Three cables meet at a terminal block on the crawler's camera cradle. Design the lid that covers the block and brings the cables in.

Datum: the block's centre on the cradle's flat; y points back, z up.

- The flat is 32 mm wide and runs from y −19 to 21. Ahead of it the cradle rises 5 mm in a round.
- The block is 18 mm in diameter and stands 2 mm above the flat; wires enter it from above.
- M3 threads, 7 mm deep, are at x ±10.5, y 13.
- One 5 mm cable comes from behind, through an M12 x 1.5 gland with a 14 mm nut. Two 4 mm cables leave forward, through M8 x 1 glands with 11 mm nuts.

It must keep out water at 1 bar. A fitter wires the block first, with the lid pushed up the cables. We build 120 a year.

Since the block is wired before the lid closes, the lid is a simple cap, open below: 30 x 37.5 x 22 mm, milled from 6061-T6 and anodised. Its front stands 0.5 mm clear of the cradle's 5 mm step. At 38 mm long it would touch the step, and since the screw holes give only 0.2 mm of play, it could jam before it seats.

A 20 mm round room clears the block and leaves 17 mm above it for the wires. The roof is 2.8 mm thick. Round the room's mouth a groove from 21.5 to 25.7 mm in diameter, 1.2 mm deep, takes an O-ring of 21.5 mm bore and 1.5 mm cord, and water pressure pushes the lid onto it. But the water also pushes the ring inward, and in a recess open to the room only friction would hold it. So a 0.75 mm wall stays inside the groove and backs the ring. Grease keeps the ring in its groove while the lid comes down.

All ports lie 11 mm above the flat, so the front gland nuts clear the cradle's round. The two front ports are 14 mm apart, which leaves their 11 mm nuts room to turn. They fill the front, so both screws stand at the back, either side of the single M12 port. Their heads sink 3 mm into the top.

The part in CadQuery (millimetres):

```python
"""Lid of the terminal block. The origin lies on the camera's axis; the brief's datum is at y 19, z 24."""

import cadquery as cq

BOTH = (1, -1)
CLEAR = {1.6: 1.9, 2: 2.4, 2.5: 2.9, 3: 3.4, 4: 4.5, 5: 5.5, 6: 6.6, 8: 9}
COUNTERBORE = {2: 4.3, 3: 6.5, 4: 8, 5: 10}
SMALL_GROOVE_W, SMALL_SQUEEZED = 2.1, 1.2  # width and depth of the O-ring's groove

TAIL_FLAT = 24
TURRET_HALF, TURRET_Y, TURRET_TOP, TURRET_PORT_Z, TURRET_ROOM_D, TURRET_PORT_X = 15, (0.5, 38), 46, 35, 20, 7  # the cradle's step is at y 0
TURRET_MIDDLE = 19  # the terminal block's centre
TURRET_RING_BORE = 21.5  # the wall inside the groove backs the O-ring against the water
TURRET_SCREWS = [(s * 10.5, TURRET_MIDDLE + 13) for s in BOTH]
TURRET_WALL = TURRET_Y[1] - TURRET_MIDDLE - TURRET_ROOM_D / 2
TURRET_PORTS = [(s * TURRET_PORT_X, 0) for s in BOTH]

underside = cq.Workplane("XY", origin=(0, TURRET_MIDDLE, TAIL_FLAT))
top = cq.Workplane("XY", origin=(0, 0, TURRET_TOP))
front = cq.Workplane("XZ", origin=(0, TURRET_Y[0], TURRET_PORT_Z))
back = cq.Workplane("XZ", origin=(0, TURRET_Y[1], TURRET_PORT_Z))

groove = (
    underside
    .circle(TURRET_RING_BORE / 2 + SMALL_GROOVE_W)
    .circle(TURRET_RING_BORE / 2)
    .extrude(SMALL_SQUEEZED)
)
room = underside.circle(TURRET_ROOM_D / 2).extrude(TURRET_TOP - TAIL_FLAT - 2.8)

turret = (
    cq.Workplane("XY", origin=(0, sum(TURRET_Y) / 2, TAIL_FLAT))
    .box(2 * TURRET_HALF, TURRET_Y[1] - TURRET_Y[0], TURRET_TOP - TAIL_FLAT, centered=(True, True, False))
    .edges("|Z").fillet(3)
    .cut(groove)
    .cut(room)
    .copyWorkplane(top)
    .pushPoints(TURRET_SCREWS)
    .cboreHole(CLEAR[3], COUNTERBORE[3], 3)
)

# M12 x 1.5 through the back wall
turret = turret.cut(back.circle(12 / 2).extrude(TURRET_WALL + 3))

# M8 x 1 in the front wall: thread, tap drill and passage into the room
for d, depth in ((8, 6.5), (8 - 1, 6.5 + 2 * 1), (5, TURRET_WALL + 6)):
    turret = turret.cut(front.pushPoints(TURRET_PORTS).circle(d / 2).extrude(-depth))

result = turret
```
